Each stator tooth of a servo motor is wound with 52 turns of 0.65 mm enamelled wire, which must not touch the steel at the tooth's ends. One part should serve both ends. The datum is the end face of the steel, with radii from the motor axis.

1. Tooth: 7.2 wide from radius 28.8 to 36.2, with a shoe 12.4 wide inside it. Twelve such teeth stand 30° apart, each with its own parts, which must not touch the next tooth's. Two 1.5 mm holes on the centreline, at radii 30 and 38.3, can locate the part.
2. Paper liners 0.25 thick cover the tooth's sides and run 2.3 past the steel. The part must lap them.
3. Wire lies between radii 29.2 and 35.9.
4. At one end of each tooth, two knurled 1.0 mm pins at radius 37.3, 3.6 either side of the centreline, hold the wire's ends. A circuit board rests 10.1 above the steel.
5. The winding runs at about 125 °C on 200 V, and is varnished and baked.
6. 480,000 a year.

Nearly half a million a year calls for moulding. PBT-GF30 V0 insulates, resists flame and stays stiff under winding tension.

The wire runs over a saddle 3.7 high with edges rounded to 1.2, so it is not bent sharply. The saddle is 7.7 wide, the tooth plus two liners. Its lowest 2.4 is cut back to the tooth's own 7.2, which makes a rebate for the liners' ends. Paper and plastic then meet flush under the wire.

Two walls 1.1 thick keep the turns in place. The inner one is 7.6 high. The outer one is 10.1 and also supports the board. A gap in it lets the wire in and out and leaves room to wrap the pins.

Two posts 7.6 high have holes of 0.96, which grip the 1.0 pins by 0.04 over 3.6. They stay empty at the other end, which saves a second mould. Two 1.4 pegs locate the part on the steel.

The part in build123d (millimetres):

```python
"""Tooth insulator."""

from build123d import *

TOOTH_W, SHOE_W, SHOE_X, SHOE_TIP_X, YOKE_X = 7.2, 12.4, 28.8, 27.75, 36.2
PEG_X, PEG_D, PEG_L = (30, 38.3), 1.5, 2
LINER_T, SLOT_R = 0.25, 0.5
LINER_LAP = 2.3  # over each insulator, as creepage from wire to iron
SADDLE_H, GUIDE_T, GUIDE_W, GUIDE_H = 3.7, 1.1, 18.6, 10.1
COIL_IN = 29.2
COIL_OUT = 35.9
TERMINALS = [(37.3, -3.6), (37.3, 3.6)]
TERMINAL_D = 1
TERMINAL_POST_D, TERMINAL_POST_H, TERMINAL_SUNK, TERMINAL_GRIP = 2.6, 7.6, 3.6, 0.04
LOW = (Align.CENTER, Align.CENTER, Align.MIN)
HIGH = (Align.CENTER, Align.CENTER, Align.MAX)


def outline(points):
    """A face through (x, y) points; a third number rounds that corner."""
    with BuildSketch() as sketch:
        with BuildLine():
            Polyline(*[p[:2] for p in points], close=True)
        make_face()
        for x, y, radius in (p for p in points if len(p) == 3):
            fillet(sketch.vertices().sort_by_distance((x, y, 0))[0], radius)
    face = sketch.face()
    return face if face.normal_at().Z > 0 else -face


def slots():
    """The open room on both sides of a tooth that lies along x."""
    slot = [(0, SHOE_W / 2), (SHOE_TIP_X, SHOE_W / 2), (SHOE_X, TOOTH_W / 2, SLOT_R), (YOKE_X, TOOTH_W / 2, SLOT_R), (YOKE_X, 15), (0, 15)]
    return [outline([(p[0], side * p[1], *p[2:]) for p in slot]) for side in (-1, 1)]


def liner_room():
    """The rebates in an insulator that the ends of the slot liners lie in."""
    with BuildPart() as room:
        extrude(slots(), amount=LINER_LAP + 0.1, dir=(0, 0, 1))
    return room.part


saddle_w = TOOTH_W + 2 * LINER_T
with BuildPart() as insulator:
    with BuildSketch(Plane.YZ.offset(COIL_IN - 0.5)):  # the saddle that the wire runs over
        add(outline([(-saddle_w / 2, 0), (saddle_w / 2, 0), (saddle_w / 2, SADDLE_H, 1.2), (-saddle_w / 2, SADDLE_H, 1.2)]))
    extrude(amount=COIL_OUT - COIL_IN + 1)
    for x, width, height in ((COIL_IN - 0.05 - GUIDE_T / 2, SHOE_W, GUIDE_H - 2.5), (COIL_OUT + 0.05 + GUIDE_T / 2, GUIDE_W, GUIDE_H)):
        with BuildSketch():
            with Locations((x, 0)):
                RectangleRounded(GUIDE_T, width, 0.3)
        extrude(amount=height, taper=0.7)
    with BuildSketch(Plane.YZ.offset(COIL_OUT - 1)):  # gap for the wire's way in and out, and room to wrap it round the pins
        gap = [(1.2, SADDLE_H + 1), (1.4, TERMINAL_POST_H), (5.6, TERMINAL_POST_H), (5.8, GUIDE_H + 1)]
        add(outline(gap + [(-y, z) for y, z in gap[::-1]]))
    extrude(amount=3, mode=Mode.SUBTRACT)
    with Locations(*TERMINALS):
        Cone(TERMINAL_POST_D / 2 + 0.1, TERMINAL_POST_D / 2, TERMINAL_POST_H, align=LOW)
    with Locations(*[(x, y, TERMINAL_POST_H) for x, y in TERMINALS]):
        Hole((TERMINAL_D - TERMINAL_GRIP) / 2, TERMINAL_SUNK)
    with BuildSketch():  # foot on the yoke
        add(outline([(COIL_OUT + 0.5, 1 - GUIDE_W / 2), (PEG_X[1] + 1.3, -4, 1), (PEG_X[1] + 1.3, 4, 1), (COIL_OUT + 0.5, GUIDE_W / 2 - 1)]))
    extrude(amount=GUIDE_T)
    add(liner_room(), mode=Mode.SUBTRACT)
    with Locations(*[(x, 0) for x in PEG_X]):
        Cylinder(PEG_D / 2 - 0.05, PEG_L, align=HIGH)
    chamfer(insulator.edges().group_by(Axis.Z)[0], 0.3)

result = insulator.part
```
